Under the roof of a pocket-sized drone sits a small switch, and a finger must reach it from outside without a flat object in the pocket pressing it; 200,000 buttons are needed a year. Heights are from the top of the switch's plunger, which is 3.5 mm across, moves 0.25 mm at 2.6 N and stands 0.8 mm above the switch's body. The roof has a 6.4 mm hole on the same axis, with its inner rim at 1.4 mm and its outer surface at 2.8 mm, falling to 2.6 mm at the rear edge; below the rim there is room for 10 mm across, and the button must not fall out when the drone is upside down.

The button rests loose on the plunger, so it needs no spring or fastener. Its top is at 2.5 mm, just below the roof all round, and a shallow dish 0.3 mm deep guides the finger. At 6 mm across it has 0.2 mm of play to the hole.

A flange of 7.8 mm keeps it in: it is 0.7 mm wider than the hole all round and ends 0.3 mm below its rim, so the button never holds the switch down. A socket of 3.7 mm, flared at its mouth, drops 0.4 mm over the plunger and centres the button there. After the full stroke of 0.25 mm the skirt is still 0.15 mm clear of the switch's body.

It is a plain ABS moulding without slides. I part and gate it at the flange, where the roof hides the mark.

The part in OpenSCAD (millimetres):

```openscad
// Power button. Its skirt centres it on the switch's plunger; its top lies just under the roof.
// The top of the plunger, from which the brief gives heights, is at z = 34.7 here.

$fn = 96;

BOARD_T = 0.8;
BUTTON_D = 6;
BUTTON_TOP = 37.2;
COLLAR_Z = 36.1;
FLIGHT_Z = 30.8;
SWITCH_H = 3.1;
PLUNGER_D = 3.5;
BUTTON_PLAY = 0.3;
BUTTON_SKIRT = 0.4;

r = BUTTON_D / 2;
foot = FLIGHT_Z + BOARD_T + SWITCH_H;
socket = PLUNGER_D / 2 + 0.1;
collar_top = COLLAR_Z - BUTTON_PLAY;

// The rounded top edge, tangent to the slightly tapered wall and to the rim.
taper = 0.04;
edge_r = 0.5;
lean = atan(taper / (BUTTON_TOP - collar_top));
edge_x = r - taper - edge_r * tan((90 - lean) / 2);
steps = 24;
top_edge = [
    for (i = [0 : steps])
        let (a = lean + (90 - lean) * i / steps)
            [edge_x + edge_r * cos(a), BUTTON_TOP - edge_r + edge_r * sin(a)]
];

// A profile of (radius, z) revolved about z.
rotate_extrude()
    polygon(concat(
        [
            [0, foot],
            [socket, foot],
            [socket + 0.15, foot - BUTTON_SKIRT],
            [r + 0.9, foot - BUTTON_SKIRT],
            [r + 0.9, collar_top],
            [r, collar_top]
        ],
        top_edge,
        [
            [r - 0.9, BUTTON_TOP],
            [0, BUTTON_TOP - 0.3]
        ]
    ));
```
